- The outer half of a two-shell rocker at the top of a toy horse's left foreleg. Between the shells hang two levers.
- Datum: the pivot axis, and the plane where the shells meet; outward is positive.
- Pivot: fixed post, 3.4 to 3.5 mm across, passing right through.
- The inner shell carries a link post 3.2 mm across, 12.3 mm above the pivot, and a rod peg 2.2 mm across, 9 mm from the pivot and 88° round from the post toward the front. The peg has a stop at 1.15 mm. This shell must hold on both.
- Levers: one eye on the pivot (5.7 mm across) and one on the peg (5.2 mm), both 2.1 mm thick and centred on the plane. The levers thicken to 3.8 mm beyond 5.6 mm and 4.2 mm from those centres.
- A moving link starts at 2.5 mm.
- Loads: 3 N from the link, up to 5.3 N at the peg.
- Dry indoor use, up to 60 °C; 100,000 a year.

The room decides this shell: outside it a link passes at 2.5 mm, and inside it two eyes need their 2.1 mm.

I stop the outer face at 2.3 mm and leave a plate 1.15 mm thick. From 3.4 mm above the pivot downward the plate has no rim, so both eyes swing freely with 0.1 mm of play. Above that line a 1.1 mm rim closes against the other shell and stiffens the top.

The shell is an ABS moulding with a stepped parting. It is pressed on the link post and the rod peg, with three crush ribs in each socket. A 4.6 mm boss round the post meets the inner shell, and the peg's stop sets the same depth, so the levers can't be clamped.

The pivot hole is 3.7 mm and runs loose. At the peg, half of 5.3 N on 2.2 x 1.15 mm is only about 1 MPa.

The model, in build123d:

```python
"""Shoulder outer left."""

import functools
import math
from build123d import *

DRAFT = 1.5
PLAY = 0.2  # running fits, on the diameter and end to end
GRIP = 0.04
PIN_GRIP = 0.025
CRUSH, CRUSH_RIB_R, CRUSH_RIBS = 0.2, 0.1, (60, 180, 300)  # three crush ribs in each socket and on each headed pin stand tight by twice the moulding tolerance
SLIP = 0.1  # locating pegs
LEAD_IN = 0.3
POST_D = 3.2  # crank pins, and the seats that the legs' outer shells are pressed on
JOURNAL_D = 2.9  # beyond that seat, for the link: the shell passes it without touching
PEG_D = 2.2  # tie rod, tail and floor pegs
SHOULDER_STEP = 0.8  # thigh and tie rod run on a step this much thicker than the seat, which stops the outer shell
PIN_D, PIN_L = 1.1, 3.0
ROCKER_L, ROCKER_ARM, ROCKER_ANGLE = 12.3, 9.0, 88  # shoulder and haunch: to the link's post, to the rod's peg, and between them
FORE = -1
LEFT = 1
LEG_Z, LEG_HALF, LEG_PLATE = 12.6, 2.3, 1.15  # from the toy's centre plane to the joint face; each shell's depth from that face; its plate
LEG_GAP = LEG_HALF - LEG_PLATE
LINK_Z = LEG_Z + LEG_HALF + PLAY
UPPER_SLEEVE = 3.2
UPPER_PIN_Z = LINK_Z + UPPER_SLEEVE + PLAY
PIVOT_BORE = 3.7
SHOULDER = [(0, -2.9), (2.2, -1.9), (2.9, 0.3), (1.7, 2.5), (-0.4, 4), (-1.1, 6.1), (0.2, 8.6), (2.5, 10.9), (2.6, 13.5), (0.2, 15.1), (-4.3, 14), (-8, 11.3), (-10.7, 7.2), (-11.7, 2.8),
            (-11.2, -0.9), (-9, -2.1), (-6, -1.6), (-2.9, -1.9)]
HAUNCH = [(0, -2.9), (3.4, -2.1), (6.6, -2), (9.6, -2.1), (11.5, 0.3), (12.2, 3.8), (12.8, 6.5), (11.2, 8.1), (7.6, 9.7), (4.4, 11.2), (2.4, 13.9), (0, 15.1), (-2.5, 13.7), (-2.5, 10.8),
          (-1.1, 7.4), (-1.4, 3.8), (-2.8, 0.8), (-2.2, -1.9)]
LEG_EDGE, LEG_RIM, LEG_RELIEF = 0.5, 1.1, 3.4
ROCKER_BOSS_D = 4.6  # the two shells meet on it round the link's post


def polar(origin, radius, angle):
    return origin[0] + radius * math.cos(math.radians(angle)), origin[1] + radius * math.sin(math.radians(angle))


def spans(points, like=None):
    """The four Bezier poles of each span of a smooth closed curve through points; like gives the outline whose spacing it takes."""
    like, count = like or points, len(points)
    places = [Vector(*p[:2]) for p in points]
    steps = [math.dist(a[:2], b[:2]) ** 0.75 for a, b in zip(like, like[1:] + like[:1])]
    runs = [(b - a) / step for a, b, step in zip(places, places[1:] + places[:1], steps)]
    slopes = runs[:]
    for k in list(range(count)) * 12:
        slopes[k] = ((runs[k - 1] * 3 - slopes[k - 1]) * steps[k] + (runs[k] * 3 - slopes[(k + 1) % count]) * steps[k - 1]) / (2 * (steps[k] + steps[k - 1]))
    return [(a, a + p * step / 3, b - q * step / 3, b) for a, b, p, q, step in zip(places, places[1:] + places[:1], slopes, slopes[1:] + slopes[:1], steps)]


def outline(points):
    return Face(Wire([Edge.make_bezier(*poles) for poles in spans(points)]))


def inward(points, tangents):
    """The directions into an outline, square to these tangents."""
    hand = math.copysign(1, sum(a[0] * b[1] - a[1] * b[0] for a, b in zip(points, points[1:] + points[:1])))
    return [Vector(-t.Y, t.X).normalized() * hand for t in tangents]


def shrunk(points, rim):
    """The outline of a recess that leaves a rim of even width."""
    samples = [(edge % (k / count), edge @ (k / count)) for edge in (Edge.make_bezier(*poles) for poles in spans(points)) for count in [round(edge.length / 0.3)] for k in range(count)]
    fine = [(p.X, p.Y) for _, p in samples]
    kept = []
    for (x, y), normal in zip(fine, inward(points, [t for t, _ in samples])):
        place = (x + normal.X * rim, y + normal.Y * rim)
        if min(math.dist(place, p) for p in fine) > 0.995 * rim:
            gap = math.dist(place, kept[-1][0]) if kept else rim * 10
            if gap > 3 or gap > 0.8 and normal.get_angle(kept[-1][1]) * gap > 35:
                kept.append((place, normal))
    return [place for k, (place, _) in enumerate(kept) if k == 0 or math.dist(place, kept[0][0]) > 0.8]


def pillow(points, base, top, edge, rise, wall=0.0, taper=0.0, about=0.0):
    """A solid on an outline, from base to top, with drafted sides that end in a rounded edge, edge wide and rise high.
    With wall it is the room inside such a solid. taper lowers the top toward -x, from x = about."""
    way, normals = math.copysign(1, top - base), inward(points, [poles[1] - poles[0] for poles in spans(points)])
    height, rise = abs(top - base) - wall, max(rise - wall, 0.5)
    widths = [max((p[2] if len(p) > 2 else edge) - wall, 0.3) for p in points]

    def ring(up, share):
        moved = [Vector(*p[:2]) + n * (wall + up * math.tan(math.radians(DRAFT)) + share * w) for p, n, w in zip(points, normals, widths)]
        return [[(p.X, p.Y, base + way * up * (1 + taper * (p.X - about))) for p in poles] for poles in spans([(p.X, p.Y) for p in moved], points)]

    flank = [ring(-1 if wall else 0, 0), ring(height - rise, 0)]
    crown = [flank[1], ring(height - rise * 0.48, 0), ring(height - rise * 0.08, 0.42), ring(height, 1)]
    sides = [Face.make_bezier_surface(list(patch)) for rings in (flank, crown) for patch in zip(*rings)]
    ends = [Face(Wire([Edge.make_bezier(*poles) for poles in end])) for end in (flank[0], crown[-1])]
    return Solid(Shell(sides + ends)).fix()


def rod(at, d, start, end, mode=Mode.ADD, draft=0.0, lead=0.0):
    """A round feature along z from start to end, d across at its end. lead chamfers a peg's end; a negative one flares a hole's mouth at start."""
    way = math.copysign(1, end - start)
    r, root = d / 2, d / 2 + abs(end - start) * math.tan(math.radians(draft))
    if lead < 0:
        steps = [(root - lead * 0.6, start), (root, start - way * lead), (r, end)]
    elif lead:
        steps = [(root, start), (r, end - way * lead), (r - lead * 0.6, end)]
    else:
        steps = [(root, start), (r, end)]
    profile = Face(Wire.make_polygon([(at[0] + x, at[1], z) for x, z in [(0, start), *steps, (0, end)]]))
    add(Solid.revolve(profile, 360, Axis((at[0], at[1], 0), (0, 0, 1))), mode=mode)


def bore(at, d, start, end, lead=LEAD_IN):
    """A through hole with a lead-in at both ends."""
    way, r = math.copysign(1, end - start), d / 2
    steps = [(0, start), (r + lead * 0.6, start), (r, start + way * lead), (r, end - way * lead), (r + lead * 0.6, end), (0, end)]
    add(Solid.revolve(Face(Wire.make_polygon([(at[0] + x, at[1], z) for x, z in steps])), 360, Axis((at[0], at[1], 0), (0, 0, 1))), mode=Mode.SUBTRACT)


def prism(face, start, end, mode=Mode.ADD, draft=0.0):
    """A flat shape extruded along z from start to end; draft narrows it on the way."""
    extrude(Pos(0, 0, start) * face, abs(end - start), dir=(0, 0, math.copysign(1, end - start)), taper=draft, mode=mode)


def block(at, size, start, end, mode=Mode.ADD, draft=0.0, angle=0.0):
    """A rectangular feature along z, of this size at its end."""
    grow = 2 * abs(end - start) * math.tan(math.radians(draft))
    ends = [Pos(at[0], at[1], z) * Rot(0, 0, angle) * Wire.make_rect(size[0] + g, size[1] + g) for z, g in ((start, grow), (end, 0))]
    add(Solid.make_loft(ends, ruled=True), mode=mode)


def socket(at, d, start, end, grip=GRIP, shape=None):
    """A tight hole for a peg d across, round unless shape makes its section, with three crush ribs and a lead-in at start."""
    section = shape(d - grip) if shape else Face(Wire.make_circle((d - grip) / 2))
    for angle in CRUSH_RIBS:
        section -= Face(Wire.make_circle(CRUSH_RIB_R, Plane(polar((0, 0), (d - CRUSH) / 2 + CRUSH_RIB_R, angle))))
    prism(Pos(*at) * section, start, end, Mode.SUBTRACT)
    rod(at, d - CRUSH - SLIP, start, start + math.copysign(LEAD_IN + SLIP, end - start), Mode.SUBTRACT, draft=38)


def pin_post(at, start, end, d=POST_D, draft=0.0):
    """A pivot post whose end takes a headed pin."""
    rod(at, d, start, end, draft=draft, lead=LEAD_IN)
    rod(at, PIN_D - PIN_GRIP, end, end - PIN_L - 0.4, Mode.SUBTRACT, lead=-LEAD_IN)


def leg_half(points, outer, post, post_end, peg, relief, hub=None):
    """One shell of a rocker or a lower leg, z = 0 on their joint face. The inner one carries the link's post and the rod's peg, the outer one is pressed on them."""
    way = 1 if outer else -1
    with BuildPart() as half:
        add(pillow(points, 0, way * LEG_HALF, LEG_EDGE, 1.6 * LEG_EDGE))
        prism(outline(shrunk(points, LEG_RIM)), -way, way * LEG_GAP, Mode.SUBTRACT)
        block((0, relief * (20 - LEG_RELIEF)), (40, 40), -way, way * LEG_GAP, Mode.SUBTRACT)
        seat = 0 if hub else LEG_GAP  # where the outer shell stops: on a rocker's boss, or on the step that carries the thigh
        if hub:
            rod(post, ROCKER_BOSS_D, way * LEG_GAP, 0)
            bore(hub, PIVOT_BORE, way * LEG_GAP, way * LEG_HALF, PLAY)
        elif not outer:
            rod(post, POST_D + SHOULDER_STEP, -LEG_GAP, seat, lead=0.1)
        if outer:
            socket(post, POST_D, seat, LEG_HALF)
            socket(peg, PEG_D, LEG_GAP, LEG_HALF)
        else:
            rod(post, POST_D, seat, LEG_HALF, lead=PLAY)
            pin_post(post, LEG_HALF, post_end - LEG_Z, JOURNAL_D)
            rod(peg, PEG_D + SHOULDER_STEP, -LEG_GAP, LEG_GAP, lead=0.1)
            rod(peg, PEG_D, LEG_GAP, LEG_HALF + LEAD_IN, lead=LEAD_IN)
    return half.part


@functools.cache
def rocker(end, outer):
    return leg_half(SHOULDER if end == FORE else HAUNCH, outer, (0, ROCKER_L), UPPER_PIN_Z, polar((0, 0), ROCKER_ARM, 90 - end * ROCKER_ANGLE), -1, (0, 0))


shape = rocker(FORE, True)
side = LEFT

with BuildPart() as piece:
    add(shape if side == LEFT else shape.mirror(Plane.XY))

result = piece.part
```
